This small hub joins three things in a fan rotor: a shaft, a steel motor cup and a plastic impeller. Zero is the outer face of the cup's floor, positive away from the cup.

- The shaft is hardened, 2.99 mm in diameter, and is pressed in from the cup's side until it ends at 3.3.
- The cup's floor is 0.5 mm thick with a 5 mm hole. It must be fixed for good after the impeller is made, with the force taken on the far end.
- The impeller is moulded round this part above the floor, within 9 mm diameter and up to 3.3 high. It must neither turn nor pull off.
- A spring round the shaft, 4.1 mm outside, pushes from inside the cup and has to be seated centrally at -0.5.

The rotor runs at about 13,000 rpm and is balanced, so cup and shaft must be square to each other. We need 100,000 a year.

Fixing the cup without another piece means forming this part's own end over the floor, so it has to be ductile: brass C260, turned on an automatic lathe in one chucking to keep bore and seat square.

A 5 mm spigot locates the cup. Beyond it stands a thin hollow rivet, bored to 4.2, which is rolled out to 6 mm over the floor. Because that bore is wider than the shaft's, rolling does not close the shaft's seat. It also centres the 4.1 mm spring, which rests on the step at -0.5.

The shaft's bore is 2.95, so the press is 0.04 tight over 3.8 mm of length.

Toward the impeller, the body is 6.4 across for 1.5 mm, then 7 across for 1.8. The wider flange is knurled against turning, and plastic under its step keeps the impeller from pulling off.

The part in FreeCAD (millimetres):

```python
"""Bushing, drawn with its rivet already rolled over the cup's floor.
tail: set it to draw the part as turned; how far the straight rivet stands past the floor, into the cup."""

import FreeCAD as App
import Part
from FreeCAD import Vector

CUP_T = 0.5
BUSH_D, BUSH_BORE, BUSH_H, SPIGOT_D = 7, 2.95, 3.3, 5
BUSH_BODY_D, BUSH_BODY_H = 6.4, 1.5  # under the knurled flange
RIVET_D = 6
RIVET_BORE = 4.2
RIVET_H = 0.35


def make_ring(outer, bore, height, z=0):
    base = Vector(0, 0, z)
    return Part.makeCylinder(outer / 2, height, base).cut(Part.makeCylinder(bore / 2, height, base))


tail = None
rivet_h = tail or RIVET_H

bushing = make_ring(BUSH_D, BUSH_BORE, BUSH_H - BUSH_BODY_H, BUSH_BODY_H).multiFuse([
    make_ring(BUSH_BODY_D, BUSH_BORE, BUSH_BODY_H),
    make_ring(SPIGOT_D, BUSH_BORE, CUP_T, -CUP_T),
    make_ring(SPIGOT_D if tail else RIVET_D, RIVET_BORE, rivet_h, -CUP_T - rivet_h),
]).removeSplitter()

result = bushing
Part.show(result)
```
